We need the open tray of a see-through tackle case, 200,000 a year. Datum: centre of the four divider rows, soles at z 0, y rearward.

- **Lid:** follows your plan, lands at z 29. Its 3 mm hinge bars, 32 free, lie at x ±79, y 89, z 25.5 and snap in by hand. Its tongue, 18 x 1.2, drops 1.5 at y -88.
- **Latch:** 187 long, stops at y -93.8. Two 26 mm hooks at x ±62.5 pull up 25 N each: top z 23.8, barb peak y -91.7.
- **Dividers:** 16 in four lengthwise rows; 40.1 long at their top (z 36.3), ends leaning 1°, lower corners R9.9. End forks 5.3 wide; slots 1.4 at z 32, widening 0.6° a side downward.
- **Shop wire:** 4 to 6 mm, 17 N.
- **Case below:** panel x ±110, y -69 to 71, sunk 0.3; ribs 0.4 high beside it.

Salt spray, -10 to 50 °C, oily lures. Avoid tool slides.

Clear polypropylene copolymer suits the lures, salt and cold, and injection moulding suits the volume. Outer walls and floor are about 1.5 mm.

The four rows are 40.3 mm wide at the rim, with 10 mm lower radii to match the dividers. Ribs 1.2 mm wide at z 32 stand every 6.25 mm, which leaves 0.95 mm between forks on neighbouring ribs. Their tops are pointed to lead the forks on.

A ledge at z 29 carries the lid. In front it turns down as a 1.5 mm catch, with its lower edge at z 23.5. The hooks sit 0.3 mm higher, so they stay drawn. Corner blocks flank the latch.

Each hinge bar gets two rigid hooks, open below, and a springy leaf that snaps under it. Hooks and leaf are open in the line of draw, so the tool needs no slide.

The wire takes a drooping tab 2.8 mm thick on two 2.4 mm webs. Ring feet 0.8 mm high stand in the panel below and clear its ribs by 0.1 mm.

The model, in CadQuery:

```python
"""Tray."""

import cadquery as cq
from math import cos, hypot, radians, sin, sqrt, tan

WALL = 1.5
DRAFT, END_DRAFT = 1, 4
RIM = 36.4
FOOT, FOOT_D, FOOT_X, FOOT_Y = 0.8, 7, 104, 64
FLOOR = FOOT + WALL
HALF_LENGTH = 122.5
ROWS, ROW_PITCH, PARTITION, ROW_R, GROOVE_R = 4, 41.5, 1.2, 10, 0.6
ROW = ROW_PITCH - PARTITION
ROW_Y = [(k - (ROWS - 1) / 2) * ROW_PITCH for k in range(ROWS)]
HALF_DEPTH = ROW_Y[-1] + ROW / 2
NOTCH_X, HORN_X, HORN_Y, CHAMFER_Y = 98.5, 104.5, 91.5, 79.5
CORNER_R, CHAMFER_R, HORN_R, NOTCH_R, FLOOR_R, HEEL_R = 5.5, 6, 2.5, 2.5, 1.5, 4
RIM_SLOPE_Y, RIM_SLOPE = 81, 22
LEDGE_Z, LEDGE, LEDGE_T = 29, 3.7, 1.2
CATCH_Z = 23.5
CATCH_R, CATCH_LEAD = 0.4, 1.3
RIB_PITCH, RIBS, FRONT_RIBS = 6.25, 35, 31
RIB_TOP, RIB_POINT, RIB_W, RIB_H, RIB_DRAFT = 34.5, 2.5, 1.2, 1.3, 0.6
TAB_X, TAB_Z, TAB_TIP, TAB_DROOP, TAB_W, TAB_TIP_W, TAB_R = 126.7, 22, 137, 44, 40, 38, 3
TAB_T, NECK, NECK_Z = 2.8, 2.4, 15
PEG_X, PEG_SLOT, PEG_R, PEG_AT, PEG_D = 130.5, 31, 2, 128.5, 10  # peg slot, for display wire of 4 to 6
HINGE_X = 79
HINGE_Y = 89
HINGE_Z = 25.5
HINGE_SPAN = 34
BRACKET = 2
BORE_D = 3.2
END_PLAY = 0.5
CLIP_W, CLIP_LEG, CLIP_ROOT, GUSSET = 8.5, 2.6, 2.2, 0.9
LEAF_W, LEAF_T, LEAF_DROP, LEAF_BARB, SHUT_OFF = 11, 1.8, 3.6, 1, 3
CLIP_R = LEDGE_Z - HINGE_Z
CLIP_OFFSET = (HINGE_SPAN - BRACKET - CLIP_W) / 2 - END_PLAY
LID_GAP = 0.6
SKIRT = 2 * WALL + LID_GAP
PIVOT_Y = 89.8
TONGUE_L = 18
TONGUE_T = 1.2
TONGUE_Y = 88
LATCH_IN = 5.2
STOP_H = 1.2
CATCH_Y = PIVOT_Y + LATCH_IN - STOP_H


def lean(height, angle=DRAFT):
    return height * tan(radians(angle))


def web(profile, thickness, z, angle):
    """A side view made into an upright plate that is so thick at level z and thins upward by angle."""
    sides = symmetric([(thickness / 2 + lean(z - h, angle), h) for h in (z - 20, z + 20)])
    wedge = cq.Workplane("XZ").polyline(sides).close().extrude(150, both=True)
    return profile.extrude(thickness, both=True).intersect(wedge)


def corners(grow):
    """The corners (x, y, radius) of the case's plan, grow outside the inside of the rim."""
    end, rear, horn = HALF_LENGTH + grow, HALF_DEPTH + grow, HORN_Y + grow
    right = [(NOTCH_X - grow, -rear, max(NOTCH_R - grow, 0.5)), (NOTCH_X - grow, -horn, HORN_R + grow),
             (HORN_X + grow / 3, -horn, CHAMFER_R + grow), (end, -CHAMFER_Y - grow / 2, CHAMFER_R + grow),
             (end, rear, CORNER_R + grow)]
    return right + [(-x, y, r) for x, y, r in reversed(right)]


def outline(grow):
    points = [(x, y) for x, y, _ in corners(grow)]
    plan = cq.Sketch().polygon([*points, points[0]])
    for x, y, r in corners(grow):
        plan = plan.reset().vertices(cq.selectors.NearestToPointSelector((x, y, 0))).fillet(r)
    return plan.reset()


def sunk(points, height, angles):
    """The corners of a polygon, height further down, when the side after each corner leans in by its angle."""
    base = []
    for k, (x, y) in enumerate(points):
        (x0, y0), (x1, y1) = points[k - 1], points[(k + 1) % len(points)]
        a, b = hypot(x - x0, y - y0), hypot(x1 - x, y1 - y)
        ux, uy, vx, vy = (x - x0) / a, (y - y0) / a, (x1 - x) / b, (y1 - y) / b
        before, after = lean(height, angles[k - 1]), lean(height, angles[k])
        turn = ux * vy - uy * vx
        base.append((x + (before * vx - after * ux) / turn, y + (before * vy - after * uy) / turn))
    return base


def row_section(grow):
    """The section of one row, grown all round."""
    half, low = ROW / 2 + grow, FLOOR - grow
    foot = half - lean(RIM - low)
    return (
        cq.Sketch()
        .polygon([(-foot, low), (foot, low), (half, RIM), (-half, RIM), (-foot, low)])
        .vertices("<Y")
        .fillet(ROW_R + grow)
        .reset()
    )


def tub(grow):
    """The room in the tray (grow = 0) or its outer skin (grow = WALL): four troughs and two horns."""
    low = FLOOR - grow
    heel = NOTCH_X - NOTCH_R - 0.5 - grow
    block = (
        cq.Workplane("XZ", origin=(0, ROW_Y[0], 0))
        .polyline([(heel, RIM), (heel + lean(RIM - low), low), (heel + ROW, low), (heel + ROW, RIM)])
        .close()
        .extrude(ROW)
        .edges("|Y").edges("<Z").edges("<X")
        .fillet(HEEL_R + grow)
    )
    rows = cq.Sketch().push([(y, 0) for y in ROW_Y]).face(row_section(grow)).reset()
    if grow:
        grooves = cq.selectors.BoxSelector((-200, low + 1, -1), (200, low + ROW_R, 1))
        rows = rows.clean().vertices(grooves).fillet(GROOVE_R).reset()
    troughs = (
        cq.Workplane("YZ")
        .placeSketch(rows)
        .extrude(HALF_LENGTH + LEDGE, both=True)
        .union(block)
        .union(block.mirror("YZ"))
    )

    # Sides 3 and 5 are the ends of the case
    plan = [(x, y) for x, y, _ in corners(grow)]
    base = sunk(plan, RIM - low, [END_DRAFT if k in (3, 5) else DRAFT for k in range(len(plan))])
    top = [(x, y, RIM) for x, y in plan]
    bottom = [(x, y, low) for x, y in base]
    sides = [[bottom[k - 1], bottom[k], top[k], top[k - 1]] for k in range(len(plan))]
    faces = [cq.Face.makeFromWires(cq.Wire.makePolygon(points, close=True)) for points in [bottom, top, *sides]]
    body = cq.Workplane(obj=cq.Solid.makeSolid(cq.Shell.makeShell(faces)))
    for (x, y, r), (foot_x, foot_y) in zip(corners(grow), base):
        middle = ((x + foot_x) / 2, (y + foot_y) / 2, (RIM + low) / 2)
        body = body.edges(cq.selectors.NearestToPointSelector(middle)).fillet(r)
    return body.faces("<Z").edges().fillet(FLOOR_R + grow).intersect(troughs)


def rib_half(z):
    return RIB_W / 2 + lean(RIB_TOP - RIB_POINT - z, RIB_DRAFT)


def symmetric(right):
    """An outline from its right half, which is listed upward."""
    return [*right, *[(-x, y) for x, y in reversed(right)]]


def rib():
    """A rib on the rear wall of a row. Its top is pointed before its crest falls back, to lead the fork on."""
    shoulder, nose = RIB_TOP - RIB_POINT, RIB_TOP - RIB_POINT / 4
    crest = [(ROW / 2 - lean(RIM - z) - RIB_H, z) for z in (nose, FLOOR)]
    front = (
        cq.Workplane("XZ")
        .polyline(symmetric([(rib_half(FLOOR), FLOOR), (RIB_W / 2, shoulder), (RIB_W / 5, RIB_TOP)]))
        .close()
        .extrude(ROW, both=True)
    )
    return (
        cq.Workplane("YZ")
        .polyline([(ROW / 2, FLOOR), (ROW / 2, RIB_TOP), *crest])
        .close()
        .extrude(RIB_W, both=True)
        .intersect(front)
    )


def hang_tab():
    """A drooping loop with a peg slot, on two webs that bear the full case; side cutters take it off at its root."""
    top = cq.Plane(origin=(TAB_X, 0, TAB_Z), xDir=(0, 1, 0),
                   normal=(sin(radians(TAB_DROOP)), 0, cos(radians(TAB_DROOP))))
    wall, toe = HALF_LENGTH - 0.5, TAB_X + lean(TAB_Z - NECK_Z - TAB_T, 90 - TAB_DROOP)
    neck = [(wall, NECK_Z), (toe, NECK_Z), (TAB_X, TAB_Z), (HALF_LENGTH + LEDGE, LEDGE_Z), (wall, LEDGE_Z)]
    plan = (
        cq.Sketch()
        .polygon([(TAB_X, -TAB_W / 2), (TAB_TIP, -TAB_TIP_W / 2), (TAB_TIP, TAB_TIP_W / 2), (TAB_X, TAB_W / 2),
                  (TAB_X, -TAB_W / 2)])
        .vertices(">X")
        .fillet(TAB_R)
        .reset()
    )
    # The peg slot widens downward
    wider = lean(TAB_Z, DRAFT / 2)
    slot = (
        cq.Sketch()
        .rect(PEG_D + 2 * wider, PEG_SLOT + 2 * wider)
        .vertices()
        .fillet(PEG_R + wider)
        .reset()
    )
    tab = (
        cq.Workplane(origin=(0, 0, TAB_Z))
        .placeSketch(plan)
        .extrude(-TAB_Z, taper=DRAFT / 2)
        .intersect(cq.Workplane(top).rect(100, 100).extrude(-TAB_T))
        .cut(cq.Workplane(origin=(PEG_X - PEG_D / 2, 0, 0)).placeSketch(slot).extrude(TAB_Z, taper=DRAFT / 2))
        .cut(cq.Workplane(obj=cq.Solid.makeCone(PEG_D / 2 + wider, PEG_D / 2, TAB_Z, pnt=cq.Vector(PEG_AT, 0, 0))))
    )
    bearer = web(cq.Workplane("YZ").polyline(neck).close(), NECK, TAB_Z, -DRAFT / 2)
    bearer = bearer.rotate((0, 0, 0), (0, 0, 1), -90)
    for y in (-(TAB_W + PEG_SLOT) / 4, (TAB_W + PEG_SLOT) / 4):
        tab = tab.union(bearer.translate((0, y, 0)))
    return tab


def hinge():
    """The tray's half of a hinge, about its axis. The hooks are open below and the catch above, so all draws straight."""
    bore, wall = BORE_D / 2, HALF_DEPTH - HINGE_Y
    edge, under = wall + LEDGE, CLIP_R - CLIP_ROOT
    hook = (
        cq.Workplane("YZ")
        .moveTo(0, CLIP_R)
        .lineTo(wall, CLIP_R)
        .lineTo(wall, under)
        .lineTo(edge - 0.1, under)
        .lineTo(edge, -CLIP_LEG)
        .lineTo(-bore - 0.4, -CLIP_LEG)
        .lineTo(-bore - 0.03, 0.6 - CLIP_LEG)
        .lineTo(-bore, 0)
        .threePointArc((0, bore), (bore, 0))
        .lineTo(bore + 0.03, 0.6 - CLIP_LEG)
        .lineTo(bore + 0.4, -CLIP_LEG)
        .lineTo(CLIP_R - 0.1, -CLIP_LEG)
        .lineTo(CLIP_R, 0)
        .threePointArc((CLIP_R * sqrt(0.5), CLIP_R * sqrt(0.5)), (0, CLIP_R))
        .close()
    )
    gusset = (
        cq.Workplane("YZ")
        .polyline([(wall, CLIP_R), (wall, -2 * CLIP_LEG), (edge + 0.3, -CLIP_LEG + 0.2), (edge + 0.3, CLIP_R)])
        .close()
    )
    tip, back = LEAF_BARB - bore, -bore - 0.05
    leaf = (
        cq.Workplane("YZ")
        .moveTo(tip, -sqrt(back**2 - tip**2))
        .threePointArc((back * sqrt(0.5), back * sqrt(0.5)), (back, 0))
        .lineTo(back - lean(CLIP_R, SHUT_OFF), CLIP_R)
        .lineTo(wall, CLIP_R)
        .lineTo(wall, under)
        .lineTo(back - LEAF_T, under)
        .lineTo(back - 0.7 * LEAF_T, -LEAF_DROP)
        .lineTo(back - 0.3, -LEAF_DROP)
        .lineTo(tip, -bore - 0.3)
        .close()
    )
    body = (
        web(leaf, LEAF_W, CLIP_R, -DRAFT)
        .edges(cq.selectors.NearestToPointSelector((0, back - LEAF_T, under)))
        .fillet(0.6)
    )
    clip = web(hook, CLIP_W, CLIP_R, -DRAFT)
    brace = web(gusset, GUSSET, 0, -DRAFT)
    for side in (-1, 1):
        clip = clip.union(brace.translate((side * (CLIP_W - 1.5 * GUSSET) / 2, 0, 0)))
    for x in (-CLIP_OFFSET, CLIP_OFFSET):
        body = body.union(clip.translate((x, 0, 0)))
    return body


def ledge():
    """The lid lands on it. In the notch it reaches out and turns down as the catch, which has a lead-in and a round nose."""
    under, root = LEDGE_Z - WALL, CATCH_Y - HALF_DEPTH
    thin = lean(under - CATCH_Z)
    catch = (
        cq.Sketch()
        .polygon([(0, LEDGE_Z), (0, under), (thin, CATCH_Z + CATCH_LEAD), (WALL - thin - 1.6 * CATCH_R, CATCH_Z),
                  (WALL - thin, CATCH_Z), (WALL, under), (root - WALL + 0.2, under), (root - WALL + 0.4, under - 2),
                  (root, under - 2), (root, LEDGE_Z), (0, LEDGE_Z)])
        .vertices(cq.selectors.BoxSelector((WALL / 3, CATCH_Z - 1, -1), (root - WALL + 0.3, under + 1, 1)))
        .fillet(CATCH_R)
        .reset()
    )
    profile = cq.Workplane("YZ", origin=(0, -CATCH_Y, 0)).placeSketch(catch)
    return (
        web(profile, 2 * (NOTCH_X - SKIRT), LEDGE_Z, -DRAFT)
        .union(cq.Workplane(origin=(0, 0, LEDGE_Z)).placeSketch(outline(LEDGE)).extrude(-LEDGE_T))
        .cut(cq.Workplane(origin=(0, -TONGUE_Y, LEDGE_Z))
             .box(TONGUE_L + 3 * LID_GAP, TONGUE_T + 2 * LID_GAP, 3 * WALL))
    )


def make_room():
    one, ribs = rib().val(), []
    for y in ROW_Y:
        for turn in (180, 0):
            count = FRONT_RIBS if y == ROW_Y[0] and turn == 180 else RIBS
            wall = cq.Location((0, y, 0), (0, 0, 1), turn)
            for k in range(count):
                ribs.append(one.moved(wall * cq.Location(((k - (count - 1) / 2) * RIB_PITCH, 0, 0))))
    return tub(0).cut(cq.Workplane(obj=cq.Compound.makeCompound(ribs)))


def make_tray():
    slope = cq.Plane(origin=(0, -RIM_SLOPE_Y, RIM), xDir=(1, 0, 0),
                     normal=(0, -sin(radians(RIM_SLOPE)), cos(radians(RIM_SLOPE))))
    tray = (
        tub(WALL)
        .cut(cq.Workplane(origin=(0, 0, LEDGE_Z)).rect(400, 400).extrude(RIM))
        .union(cq.Workplane(origin=(0, 0, LEDGE_Z)).placeSketch(outline(WALL)).extrude(RIM - LEDGE_Z, taper=DRAFT))
        .cut(cq.Workplane(slope).rect(400, 400).extrude(50))
        .union(ledge())
        .union(hang_tab())
    )
    half_hinge = hinge()
    for x in (-HINGE_X, HINGE_X):
        tray = tray.union(half_hinge.translate((x, HINGE_Y, HINGE_Z)))
    # Ring feet, which stand in the sunk panel of a case below
    foot = (
        cq.Workplane("XZ")
        .polyline([(FOOT_D / 2 - 0.2, 0), (FOOT_D / 2, FOOT), (FOOT_D / 2 - FOOT - 0.2, FOOT), (FOOT_D / 2 - FOOT, 0)])
        .close()
        .revolve(360, (0, 0, 0), (0, 1, 0))
    )
    for x in (-FOOT_X, FOOT_X):
        for y in (-FOOT_Y, FOOT_Y):
            tray = tray.union(foot.translate((x, y, 0)))
    return tray.cut(make_room())


result = make_tray()
```
